A motor's holding brake is freed by a 24 V, 6.9 W coil, and this part carries its winding: 1,350 turns of 0.15 mm wire, 0.17 mm over the enamel, with a layer of tape outside. It sits in a ring-shaped room in an iron yoke, 15 mm inside, 23.6 mm outside and 14.7 mm deep from its floor at z = 0; a moving plate passes just above the rim. At one side a slot, 6 mm wide, runs through the yoke's full length from radius 10.5 mm outward, and 3.3 mm of it lies below the floor. There the winding's two ends must be tied to two 0.6 mm pins, 3.6 mm long, and soldered to the leads before resin fills the slot. The coil reaches 120 °C. Yearly need: 10,000.

The winding needs nearly all of the room, so the walls are as thin as moulding sensibly allows: 0.8 mm flanges on a barrel of about 0.9 mm. That leaves a groove about 12.8 mm long and 3.2 mm deep, or 41 mm². Nested layers need 1,350 × 0.17² × 0.87 = 34 mm², and the rest takes tape and uneven turns.

I mould it in PBT-GF30 V0, which insulates, keeps its shape at 120 °C and resists flame. Two slides form the groove. The part is 14.4 mm long, 0.3 mm below the rim, with 0.1 mm of play round the inner pole.

Two tags, each 2 mm square, stand out from the rear flange into the yoke's slot; together they are 5.2 mm wide. Each has a 0.54 mm hole that grips its pin. A 1.2 mm notch in the flange between them lets the wire's inner end out without crossing the winding.

The part in CadQuery (millimetres):

```python
"""Brake bobbin. Two tags on its rear flange hold the terminal pins; the wire's ends reach them through the notch between."""

import cadquery as cq

PIN_D = 0.6
PIN_GRIP = 0.06
POLE_D = 15
COIL_ROOM_D = 23.6
BOBBIN_WALL = 0.8
BOBBIN_L = 14.4
BOBBIN_PLAY = 0.1
TAG_X = 1.6
TAG_W = 2
TAG_FROM = 10.7
TAG_TO = 12.7
TAG_PIN_DEEP = 1.5
TAG_Z = BOBBIN_WALL - TAG_W / 2


def outline(points, plane="XZ"):
    """A closed polygon; on XZ it is the half section of a round piece."""
    return cq.Workplane(plane).polyline(points).close()


def bobbin_sizes():
    """Radii of bore, barrel and flanges."""
    bore = POLE_D / 2 + BOBBIN_PLAY
    return bore, bore + BOBBIN_WALL + 0.1, COIL_ROOM_D / 2 - BOBBIN_PLAY


def tag_planes(out):
    """Along each of the bobbin's two pins, so far out from its tag."""
    return [cq.Plane((x, -TAG_TO - out, TAG_Z), (1, 0, 0), (0, -1, 0)) for x in (-TAG_X, TAG_X)]


bore, barrel, rim = bobbin_sizes()
w, long = BOBBIN_WALL, BOBBIN_L
bobbin = (
    outline([(bore + 0.1, 0), (rim, 0), (rim, w), (barrel, w + 0.15), (barrel, long - w - 0.15), (rim, long - w), (rim, long), (bore + 0.1, long), (bore, long / 2)])
    .revolve(360, (0, 0, 0), (0, 1, 0))
    .edges("%CIRCLE")
    .filter(lambda e: abs(e.radius() - barrel) < 0.01)
    .fillet(w / 2)
)
for plane in tag_planes(0):
    tag = cq.Workplane(plane).rect(TAG_W, TAG_W).extrude(-(TAG_TO - TAG_FROM))
    pin_hole = cq.Workplane(plane).circle((PIN_D - PIN_GRIP) / 2).extrude(-TAG_PIN_DEEP)
    bobbin = bobbin.union(tag).cut(pin_hole)
notch = (
    cq.Workplane("XY")
    .box(2 * TAG_X - TAG_W, rim, 2 * w, centered=(True, False, False))
    .translate((0, -barrel - w / 2 - rim, 0))
)

result = bobbin.cut(notch)
```
